Please design the adapter between a servo motor and the bracket of a linear axis. Everything is measured from the screw axis and from the bracket's end face.

The bracket is 82 mm wide. It has a 55 mm recess, 2.5 deep, on the axis, and four M4 threads 35.5 to either side, 17 above and below. The motor has a 60 mm square flange, a 50 mm pilot and four M5 screws on a 70 mm circle. Its flange face must stand 8 mm from the bracket's face, or the coupling's clamp screw slips out of reach of the key. The motor turns with 1.27 N m. The plate may hang past the machine bed, up to 45 mm from the axis. Other motors will get other plates later. Quantity: 400 a year.

The plate has to centre the motor on the screw, so spigot and pilot are cut in one set-up. It is milled from 6061-T6: a flat piece that changes with the motor does not deserve a tool.

It is 12 mm thick at the sides, where the M4 heads sink 4.5 mm and keep 7.5 mm of metal under them. In the middle a 61 mm square seat, 4 deep, brings the motor's face to the required 8 mm. That 8 mm is also the length of the M5 threads.

The spigot is 54.96 mm across and 2 long, a close fit in the recess, with the 50 mm pilot bored through it. The outline is 82 mm wide, flush with the bracket, and 80 high. Only 1 mm stands between the seat and the counterbores, but it carries no load.

CAD program (build123d, mm):

```python
"""Motor plate. Its face on the bracket is x = 0, with the motor on the +x side; the screw axis is at y = 0, z = 31."""

import math
from build123d import *

AXIS_Z = 31
LEAD_IN = 0.5  # chamfer round both faces, at the pilot's mouth and at the spigot's end
BRACKET_W = 82
PILOT_D, MOTOR_PCD = 50, 70  # 60 mm servo flange: pilot 50 H7, four M5 on a 70 circle
MOTOR_PLATE_H, MOTOR_PLATE_T, MOTOR_PLATE_CHAMFER = 80, 12, 1.5  # its sides are flush with the bracket's
MOTOR_SEAT_W, MOTOR_SEAT_R, MOTOR_SEAT_DEPTH = 61, 4.5, 4  # sinks the motor's flange, so that the key reaches both clamp screws of the coupling
SPIGOT_D, SPIGOT_L, SPIGOT_PLAY = 55, 2, 0.04
PLATE_SCREWS = [(y, AXIS_Z + z) for y in (-35.5, 35.5) for z in (-17, 17)]  # M4
PLATE_SCREW_SINK = 4.5
CLEARANCE = {2: 2.4, 2.5: 2.9, 3: 3.4, 4: 4.5, 6: 6.6}
COUNTERBORE = {4: 8, 6: 11}
LOW = (Align.CENTER, Align.CENTER, Align.MIN)


def across(x, facing=1):
    """The plane square to the screw axis at x, with (y, z) as its coordinates; facing -x, its y is mirrored."""
    return Plane(origin=(x, 0, 0), x_dir=(0, facing, 0), z_dir=(facing, 0, 0))


def polar(r, angle):
    return (r * math.cos(math.radians(angle)), r * math.sin(math.radians(angle)))


def diagonals(pcd, z=0):
    """Four places on a bolt circle, at 45 degrees."""
    return [(a, z + b) for a, b in (polar(pcd / 2, 45 + 90 * k) for k in range(4))]


def round_edges(part, d):
    """The circular edges of one diameter."""
    return part.edges().filter_by(GeomType.CIRCLE).filter_by(lambda e: abs(2 * e.radius - d) < 1e-4)


with BuildPart() as plate:
    with BuildSketch(across(0)) as outline:
        with Locations((0, AXIS_Z)):
            Rectangle(BRACKET_W, MOTOR_PLATE_H)
        chamfer(outline.vertices(), MOTOR_PLATE_CHAMFER)
    extrude(amount=MOTOR_PLATE_T)
    chamfer(plate.faces().filter_by(Axis.X).edges(), LEAD_IN)
    with BuildSketch(across(MOTOR_PLATE_T)):
        with Locations((0, AXIS_Z)):
            RectangleRounded(MOTOR_SEAT_W, MOTOR_SEAT_W, MOTOR_SEAT_R)
    extrude(amount=-MOTOR_SEAT_DEPTH, mode=Mode.SUBTRACT)
    with Locations(across(-SPIGOT_L)), Locations((0, AXIS_Z)):
        Cylinder((SPIGOT_D - SPIGOT_PLAY) / 2, SPIGOT_L, align=LOW)
        Cylinder(PILOT_D / 2, SPIGOT_L + MOTOR_PLATE_T, align=LOW, mode=Mode.SUBTRACT)
    chamfer([round_edges(plate, PILOT_D).sort_by(Axis.X)[-1], round_edges(plate, SPIGOT_D - SPIGOT_PLAY).sort_by(Axis.X)[0]], LEAD_IN)
    with Locations(across(MOTOR_PLATE_T)):
        with Locations(diagonals(MOTOR_PCD, AXIS_Z)):
            Hole(5 / 2, MOTOR_PLATE_T)
        with Locations(PLATE_SCREWS):
            CounterBoreHole(CLEARANCE[4] / 2, COUNTERBORE[4] / 2, PLATE_SCREW_SINK, MOTOR_PLATE_T)

result = plate.part
```
